To lock the door, a person pushes this piece 6 mm into the inside knob, and can then turn it 45 degrees to leave the door locked; 100,000 are needed a year, handled daily. Measured from the outer face of the knob's recessed floor, positive toward the hand, it comes through a 16.2 mm hole in 0.8 mm sheet and must not fall out; the knob's rim stands 4.9 mm above the floor, and a fixed-length bar with a barbed 3 x 2 mm end reaches +4 mm when the button is out and returns it with 3 to 7 N. Behind the floor a tube of 16.7 mm bore, ending at -13 mm, can guide it, and when the knob is pulled off, a lug inside the knob passes along one side, the one that a 3 mm wide face of the bar looks toward, at 8.35 mm from the axis.

The shape combines a guide, a stop, a grip and a socket, which suits one zinc die casting, nickel plated for the hand. It is a hollow cup with a 2 mm face and side walls of 1.35 to 1.8 mm. Its 16.4 mm skirt reaches back to -17 mm, so it is 4 mm inside the tube when out and 10 mm when pushed.

The head is 15.8 mm across and stands 6 mm proud, so it ends level with the floor. A wing 5 mm high and 3.4 mm thick stays above it, so that fingers can still turn a pushed button. An 18.6 mm collar behind the sheet keeps the button in the knob. Two flats bring it down to 8.22 mm from the axis, and the lug slides by. A central boss has a pocket 7 mm deep, slightly under the bar's size, in which the barbs bite.

The model, in CadQuery:

```python
"""Button, drawn in its out position.

z runs along the knob's axis toward the hand; the brief's datum, the outer face of the knob's recessed floor, is at z = 89.
"""

import cadquery as cq

PLAY = 0.3  # on the diameter before plating, between pressed pieces that run in each other
HUB_T = 2
HUB_D = 24
SPINDLE_T = 1.5
BAR_T = 2
BAR_STEM = 3
BAR_END = 93
BUTTON_FROM, BUTTON_COLLAR, BUTTON_COLLAR_R, BUTTON_FACE, BUTTON_WING, BUTTON_WALL = 72, 86, 9.3, 95, 5, 1.5
PLUG_FACE_D = 15.8
HUB_BORE = HUB_D - 2 * HUB_T
SPINDLE_D = HUB_BORE - PLAY
SPINDLE_BORE = SPINDLE_D - 2 * SPINDLE_T
CORE_D = SPINDLE_BORE - PLAY  # the skirt runs in the tube behind the knob's floor


def ring(radius, z):
    """Picks the circular edge of this radius at height z."""
    return lambda e: e.geomType() == "CIRCLE" and abs(e.radius() - radius) < 1e-3 and abs(e.Center().z - z) < 1e-3


r, skirt, boss, step = PLUG_FACE_D / 2, CORE_D / 2, 3.2, BUTTON_COLLAR + BUTTON_WALL
part = (
    cq.Workplane("XZ")
    .polyline([
        (0, BUTTON_FACE), (r - 0.15, BUTTON_FACE), (r, step), (BUTTON_COLLAR_R, step), (BUTTON_COLLAR_R, BUTTON_COLLAR), (skirt, BUTTON_COLLAR),
        (skirt - 0.15, BUTTON_FROM), (skirt - BUTTON_WALL, BUTTON_FROM), (r - BUTTON_WALL - 0.2, BUTTON_FACE - 2), (boss, BUTTON_FACE - 2),
        (boss - 0.3, BUTTON_COLLAR), (0, BUTTON_COLLAR),
    ])
    .close()
    .revolve(360, (0, 0, 0), (0, 1, 0))
)
part = part.edges().filter(ring(r - 0.15, BUTTON_FACE)).fillet(1)
part = part.edges().filter(ring(r, step)).fillet(0.3)
part = part.edges().filter(ring(skirt, BUTTON_COLLAR)).fillet(0.3)
part = part.edges().filter(ring(r - BUTTON_WALL - 0.2, BUTTON_FACE - 2)).fillet(0.6)
part = part.edges().filter(ring(boss, BUTTON_FACE - 2)).fillet(0.6)

# flats on the collar let the knob's drive lug by
part = part.intersect(
    cq.Workplane("XY", origin=(0, 0, BUTTON_FROM - 1))
    .rect(2 * BUTTON_COLLAR_R + 2, 2 * (skirt + 0.02))
    .extrude(BUTTON_FACE - BUTTON_FROM + 2)
)

wing = (
    cq.Workplane("XY", origin=(0, 0, BUTTON_FACE))
    .slot2D(PLUG_FACE_D - 3.3, 3.4, 90)
    .extrude(BUTTON_WING, taper=3)
)
part = part.union(wing)
part = part.faces(">Z").edges().fillet(0.8)
part = part.edges(
    cq.selectors.BoxSelector((-3, -6.5, BUTTON_FACE - 0.1), (3, 6.5, BUTTON_FACE + 0.1), boundingbox=True)
).fillet(0.3)

result = part.cut(
    cq.Workplane("XY", origin=(0, 0, BAR_END))
    .rect(BAR_STEM - 0.09, BAR_T - 0.04)
    .extrude(BUTTON_COLLAR - BAR_END)
)
```
